Three small cutting edges swing freely under a robotic mower's disc, which makes 60,000 a year, spares aside. Each hangs on a 6 mm screw shoulder, 0.9 mm long, 79 mm from the disc's axis. The disc has a radius of 92 mm and turns at 3,000 rpm. Flung outward, the edges must sweep a circle of at least 200 mm; knocked back square to the radius by a stone, they should disappear inside the disc's edge. They work in wet grass and sand, and the owner replaces them.

The two positions settle the outline. I make the blade 35 × 18 mm with its hole 9 mm from one end. Flung out, it reaches 79 + 26 = 105 mm, a 210 mm circle. Knocked back square, its farthest corner lies at √(88² + 26²) = 91.8 mm, just inside the disc.

Martensitic 420 steel, hardened to about 50 HRC, resists rust and holds an edge. It is blanked soft, then hardened and ground.

At 0.61 mm thick it weighs 2.5 g and pulls 0.0025 × 314² × 0.088 = 22 N on its screw, only 6 MPa in the hole. On a 0.9 mm shoulder it has 0.3 mm of play, and the 6.4 mm hole leaves 0.4, so it swings even when dirty.

Both long edges are ground at 20°. Turned over, the blade offers its second edge.

The model, in CadQuery:

```python
"""Blade. About its pivot; both long edges are ground."""

import math
import cadquery as cq

BLADE_L = 35
BLADE_W = 18
BLADE_T = 0.61
BLADE_EYE = 9
BLADE_HOLE = 6.4
BLADE_BEVEL = 20


def slope(degrees):
    return math.tan(math.radians(degrees))


run = BLADE_T / slope(BLADE_BEVEL)
blade = (
    cq.Workplane("YZ")
    .workplane(offset=-BLADE_EYE)
    .polyline([
        (BLADE_W / 2, 0),
        (BLADE_W / 2 - run, BLADE_T),
        (-BLADE_W / 2 + run, BLADE_T),
        (-BLADE_W / 2, 0),
    ])
    .close()
    .extrude(BLADE_L)
    .cut(cq.Workplane("XY").cylinder(4, BLADE_HOLE / 2))
)

result = blade
```
